This is the finger bone next to the knuckle in a chain-driven prosthetic hand. Three fingers use it, so six are needed a year. From the knuckle axis, x points to the fingertip and z to the back, in mm.

- Behind: a tongue 10.6 wide, with stop flats 6.4 from the axis. This bone bends 90° on it, and the piece that carries it is cut back 14.8 from the axis to clear this bone's palm face. The axle is 4.46 thick and 15 long, between screw heads.
- In front, at x = 30: a like axle carries the next bone, whose fork is 10.9 wide inside, with stop faces 6.4 from the axle. It sweeps 10 round the axle and bends 90°, and its palm face lies 10.6 from that axle. This bone must stop it straight and at 90°.
- A chain 6.1 wide runs through on the palm side, over a roller of 3.8 × 6.4 on a 2.5 dowel at (11.6, -11.4).
- Return springs, 5.6 thick, hook on a 3.56 sleeve, 13 long, at (15, 2.8).
- Loads: 60 N in the chain; 30 N sideways at x = 21.

The chain, the springs and two joints all have to fit in a finger 15 mm wide, so the bone becomes an open channel with a fork behind and a tongue in front. Six a year are milled from 6061, which is light and keeps the bores true.

The channel is 6.6 mm wide and open to the back, where the springs lie. Its palm wall is 1.1 mm, with windows where the chain crosses the joints. The fork is 10.9 mm inside, which leaves leaves of 2.05 mm. A side push of 30 N at x = 21 tips the fork on the front edge of its tongue, at x = 6, and presses 30 × 15 / 12 = 38 N on the rear of one leaf, 12 mm from its root: 450 N mm on 8.4 mm³ is 54 MPa, well below yield.

The body narrows to 13 mm to suit the spring sleeve, and the tongue to 10.6 mm. Two flats on the tongue stop the next bone, and its palm side is cut back to x = 19.1 so that the neighbour's palm face clears at 90°. The roller's dowel is pressed into 2.48 mm holes.

The model, in FreeCAD:

```python
"""First segment long. First or middle segment: a channel open to the back, with a fork behind and a tongue in front."""

import math
import FreeCAD as App
import Part
from FreeCAD import Vector

CHANNEL = 6.6
FINGER_W, BODY_W, TONGUE_W, FORK_GAP = 15, 13, 10.6, 10.9
JOINT_R, JOINT_FACE, PALM_WALL, SWEEP_R = 6, 6.4, 1.1, 10
FLARE_X, HEEL_PLAY, WINDOW_X, WINDOW_R = 8.2, 0.3, 8, 2.1
HINGES = (4.5, (11.5, -14.5)), (4.5, (10.5, -10.6))  # knuckle and middle joint: axle, and heel: where the palm of the piece in front of it begins
ROLLER_PIN_HOLE = 2.48
ANCHOR_SLEEVE_D = 3.6


def polar(radius, angle, centre=(0, 0)):
    return centre[0] + radius * math.cos(math.radians(angle)), centre[1] + radius * math.sin(math.radians(angle))


def tangent(a, b):
    """The straight from circle a to circle b, each (x, y, radius). A positive radius is passed anticlockwise."""
    heading = math.degrees(math.atan2(b[1] - a[1], b[0] - a[0]) - math.asin((b[2] - a[2]) / math.dist(a[:2], b[:2])))
    return polar(a[2], heading - 90, a), polar(b[2], heading - 90, b), heading


def turned(before, after, radius):
    """The angle through which a path turns on a circle, with its sign."""
    turn = (after - before + 1) % 360 - 1 if radius > 0 else -((before - after + 1) % 360 - 1)
    return turn if radius else 0


def xz(point, y=0):
    return Vector(point[0], y, point[1])


def hull(*circles, y=0):
    """The face inside a band laid anticlockwise round circles (x, z, radius) in the side view at that Y; a negative radius is a hollow, none a corner."""
    circles = [(*c, 0)[:3] for c in circles]
    runs = [tangent(a, b) for a, b in zip(circles, circles[1:] + circles[:1])]
    edges = []
    for circle, before, after in zip(circles, runs[-1:] + runs, runs):
        turn = turned(before[2], after[2], circle[2])
        if abs(turn) > 1e-4:
            middle = polar(circle[2], before[2] - 90 + turn / 2, circle)
            edges.append(Part.Arc(xz(before[1], y), xz(middle, y), xz(after[0], y)).toShape())
        edges.append(Part.LineSegment(xz(after[0], y), xz(after[1], y)).toShape())
    return Part.Face(Part.Wire(edges))


def tongue(x, z, heel, bottom):
    """Side outline of a joint's tongue, from the palm round to the back. Its two flats are the joint's stops."""
    notch = x + heel[1] - HEEL_PLAY
    palm = [(notch, bottom), (notch + WINDOW_R, z - JOINT_FACE - WINDOW_R, -WINDOW_R)]
    return [*palm, (x - 2.5, z - JOINT_FACE), (x, z, JOINT_R + 0.2), (x + JOINT_FACE, z + 2.5), (x + JOINT_FACE - 2, z + JOINT_R - 2, 2)]


length, rollers, anchor = 30, [(11.6, -11.4)], (15, 2.8)
shoulder = length - SWEEP_R
(rear_axle, rear_heel), (front_axle, front_heel) = HINGES
heel, palm = rear_heel
profile = hull((0, 0, JOINT_R), rear_heel, *tongue(length, 0, front_heel, palm), (1.5 - JOINT_R, JOINT_R - 1.5, 1.5), y=-FINGER_W / 2)
flare = (FINGER_W - BODY_W) / 2
half = [(-JOINT_R, FINGER_W / 2), (FLARE_X, FINGER_W / 2), (FLARE_X + flare, BODY_W / 2), (shoulder, BODY_W / 2), (shoulder, TONGUE_W / 2), (length + JOINT_FACE, TONGUE_W / 2)]
holes = [((0, 0), rear_axle), ((length, 0), front_axle), (anchor, ANCHOR_SLEEVE_D), *[(at, ROLLER_PIN_HOLE) for at in rollers]]

part = profile.extrude(Vector(0, FINGER_W, 0))
outline = [Vector(x, -y, palm) for x, y in half] + [Vector(x, y, palm) for x, y in reversed(half)]
part = part.common(Part.Face(Part.makePolygon(outline + outline[:1])).extrude(Vector(0, 0, -2 * palm)))
part = part.cut(Part.makeBox(2 * JOINT_FACE, FORK_GAP, -3 * palm, Vector(-JOINT_FACE, -FORK_GAP / 2, 1.5 * palm)))
part = part.cut(Part.makeBox(2 * length, CHANNEL, -2 * palm, Vector(-length / 2, -CHANNEL / 2, palm + PALM_WALL)))

# windows in the palm wall, where the chain crosses the joints
for x, reach in [(0, heel), (length, WINDOW_X)]:
    window = Part.makeBox(2 * reach, CHANNEL, -palm, Vector(x - reach, -CHANNEL / 2, palm))
    window = window.makeFillet(WINDOW_R, [e for e in window.Edges if e.BoundBox.ZLength > 1])
    part = part.cut(window)

for at, diameter in holes:
    part = part.cut(Part.makeCylinder(diameter / 2, FINGER_W, xz(at, -FINGER_W / 2), Vector(0, 1, 0)))

result = part.removeSplitter()
Part.show(result)
```
